A brass rod of 3.97 mm slides under the deck of an MRI needle robot while the deck is set level, and is then locked for good. Two blocks, left and right, carry one rod each.

Datum: the rod's axis at the block's middle, x along the rod, y outward, z up.
- Deck: underside at z = 7.7; count on solid deck only from y = -14 to y = -3. Its M3 screw holes are at x = ±9, y = -8; the nylon screws reach 6 to 8 mm below it.
- Two flanged bushes per block: 4 mm bore, 5.5 mm outside, 6 mm long, flange 9.5 x 0.75 mm.
- Parts fixed to the rod stand at x = -25 and x = 19, and need 3 mm of movement either way.

Locked, the rod carries 10 N along its length and pulls 8 N downward. Only the outer side can be reached with a key. Four a year, nothing ferrous.

The block is milled from acrylic: it has holes from three directions and only four are made a year.

It is 30 mm long. With the bush flanges on its ends it stays 3.25 mm clear of the part at x = 19, enough for levelling. One 5.5 mm bore is reamed right through, so both bushes line up.

The deck ends short of the rod, so the block reaches inward to y = -12, and its two M3 threads lie at y = -8 under solid deck. A pull of 8 N at the rod tips the block about its inner edge: 8 x 12 / 4 = 24 N, shared by two screws. The threads run through the full 14 mm height.

A third M3 thread enters from the outer face, at y = 6.8, and meets the rod midway between the bushes. A set screw there locks it, in reach of a key.

The part in CadQuery (millimetres):

```python
"""Guide block. A set screw locks its rod once the deck is level."""

import cadquery as cq

SIDES = (-1, 1)
LEAD_IN = 0.3
LIFT_BORE = 4
DECK_DROP = 7.7  # the deck's underside above the rod's axis
YOKE_W = 69.6
GUIDE_Y = 28
GUIDE_BLOCK_L = 30
GUIDE_BLOCK_IN = 12
GUIDE_BLOCK_H = 14
GUIDE_SEAT = 5.5
GUIDE_SCREW_X = 9
GUIDE_SCREW_IN = 8

GUIDE_BLOCK_OUT = YOKE_W / 2 - GUIDE_Y

result = (
    cq.Workplane("XY", origin=(0, -GUIDE_BLOCK_IN, DECK_DROP - GUIDE_BLOCK_H))
    .box(GUIDE_BLOCK_L, GUIDE_BLOCK_IN + GUIDE_BLOCK_OUT, GUIDE_BLOCK_H, centered=(True, False, False))
    .faces("<X").workplane(origin=(0, 0, 0))
    .cskHole(GUIDE_SEAT, GUIDE_SEAT + 2 * LEAD_IN, 90)
    .faces(">Y").workplane(origin=(0, 0, 0))
    .hole(3, GUIDE_BLOCK_OUT - LIFT_BORE / 2)
    .faces(">Z").workplane(origin=(0, 0, 0))
    .pushPoints([(side * GUIDE_SCREW_X, -GUIDE_SCREW_IN) for side in SIDES])
    .hole(3)
)
```
